Second in a toy's reduction train, this part spins freely on a slower-turning sleeve that tapers from 5.70 mm at height −4.5 to 5.91 mm at height +5.5, heights being in mm from the motor's axis. Both gears that it meshes with turn about a pin 11.4 mm away: a 10-tooth pinion, module 0.5 with a profile shift of 0.2, drives it between −3.2 and +2.3 with a reduction of 3.6, and it drives a 28-tooth gear between 3.7 and 5.3. A fixed seat lies below at −4.7, another gear above at +5.7, and a disc of 6.9 mm radius turns on the pin below −2.2; the stalled torque is 13.8 mN m, and 50,000 pieces are needed per year.

Running on a sleeve of nearly 6 mm rules out a small second gear. Ten teeth of module 0.5 have a root radius of 2 mm, inside the sleeve. Eighteen have 3.9 mm and leave a 0.8 mm wall over the bore. They also keep the centres: 18 + 28 teeth equal the 10 + 36 of the first pair.

The 36-tooth wheel is 2.6 mm wide, from −0.7 to +1.9, and has a shift of −0.2 to match its pinion. The 18 teeth run on to 5.5, across the whole face of their mate. Stalled, they carry 13.8 mN m / 4.5 mm = 3.1 N.

Below the wheel a hub of 8.2 mm reaches down to −4.5 and passes the neighbouring disc by about 0.4 mm. The bore follows the sleeve's taper with 0.2 mm of clearance all along, and that taper also releases the core pin.

It is moulded in acetal. The gate lies in a well 0.6 mm deep in the hub's end, so its stub can't rub on the seat.

CAD program (build123d, mm):

```python
"""Idler gear."""

import math
from build123d import *

RIB_DRAFT = 0.6
CASE_W = 18.8
MODULE, BACKLASH, ADDENDUM, DEDENDUM, PRESSURE_ANGLE = 0.5, 0.1, 0.9, 1.25, 20  # gearing
LARGE = 36
IDLER_SMALL = 18
SHIFT = 0.2  # on the pinions of ten teeth, and off their wheels
SLEEVE_D = 5.6
RUN_PLAY = 0.2
STACK_FOOT = -4.5  # heights of the gears across the case
IDLER_LEVELS = -0.7, 1.9, 5.5
WELL_W, WELL_DEPTH, WELL_RAMP = 1.2, 0.6, 30  # a gate on a thrust face lies in a well


def sin(degrees):
    return math.sin(math.radians(degrees))


def cos(degrees):
    return math.cos(math.radians(degrees))


def onward(point, angle, ahead, aside=0):
    return point[0] + ahead * cos(angle) - aside * sin(angle), point[1] + ahead * sin(angle) + aside * cos(angle)


def lean(height, angle=RIB_DRAFT):
    return abs(height) * math.tan(math.radians(angle))


def half_tooth(teeth, radius, shift, module=MODULE):
    """Half the angle that an involute tooth takes at a radius."""
    involute = lambda a: math.tan(a) - a
    pressure = math.radians(PRESSURE_ANGLE)
    base = module * teeth / 2 * math.cos(pressure)
    thick = module * (math.pi / 2 + 2 * shift * math.tan(pressure)) - BACKLASH / 2
    return math.degrees(thick / (module * teeth) + involute(pressure) - involute(math.acos(min(base / radius, 1))))


def gear_outline(teeth, shift=0, phase=0, module=MODULE):
    """An involute gear with a tooth on +x, or a gap for a phase of 0.5."""
    pitch = module * teeth / 2
    root, tip = pitch - (DEDENDUM - shift) * module, pitch + (ADDENDUM + shift) * module
    foot = max(root, pitch * cos(PRESSURE_ANGLE))
    with BuildSketch() as outline:
        with BuildLine():
            for k in range(teeth):
                middle = (k + phase) * 360 / teeth
                flank = lambda r, side, at=middle: onward((0, 0), at + side * half_tooth(teeth, r, shift, module), r)
                for side in (-1, 1):
                    ThreePointArc(flank(foot, side), flank(0.55 * foot + 0.45 * tip, side), flank(tip, side))
                    if foot > root:
                        Line(flank(root, side), flank(foot, side))
                Line(flank(tip, -1), flank(tip, 1))
                Line(flank(root, 1), flank(root, -1, middle + 360 / teeth))
        make_face()
    return outline.sketch


def teeth_between(low, high, teeth, shift=0, phase=0):
    with BuildPart() as part:
        with BuildSketch(Plane.XY.offset(low)):
            add(gear_outline(teeth, shift, phase))
        extrude(amount=high - low, dir=(0, 0, 1))
    return part.part


def post(diameter, root, tip, at=(0, 0)):
    """A drafted round post from height root to height tip, where it has the diameter."""
    with BuildPart() as part:
        with BuildSketch(Plane.XY.offset(tip)):
            with Locations(at):
                Circle(diameter / 2)
        extrude(amount=root - tip, taper=-RIB_DRAFT)
    return part.part


def gate_well(foot):
    """A notch with ramped sides across a hub's thrust face, toward +x, in which the gate's vestige stands clear."""
    floor, mouth = WELL_W / 2, WELL_W / 2 + lean(WELL_DEPTH, WELL_RAMP)
    with BuildPart() as part:
        with BuildSketch(Plane.YZ):
            Polygon((-mouth, foot), (mouth, foot), (floor, foot + WELL_DEPTH), (-floor, foot + WELL_DEPTH), align=None)
        extrude(amount=SLEEVE_D)
    return part.part


low, middle, top = IDLER_LEVELS
with BuildPart() as part:
    add(post(SLEEVE_D + 2.6, low, STACK_FOOT))
    add(teeth_between(low, middle, LARGE, -SHIFT, 0.5))
    add(teeth_between(middle, top, IDLER_SMALL, 0, 0.5))
    add(post(SLEEVE_D + RUN_PLAY, top, -CASE_W / 2), mode=Mode.SUBTRACT)  # follows the draft of the sleeve that it runs on
    add(gate_well(STACK_FOOT), mode=Mode.SUBTRACT)

result = part.part
```
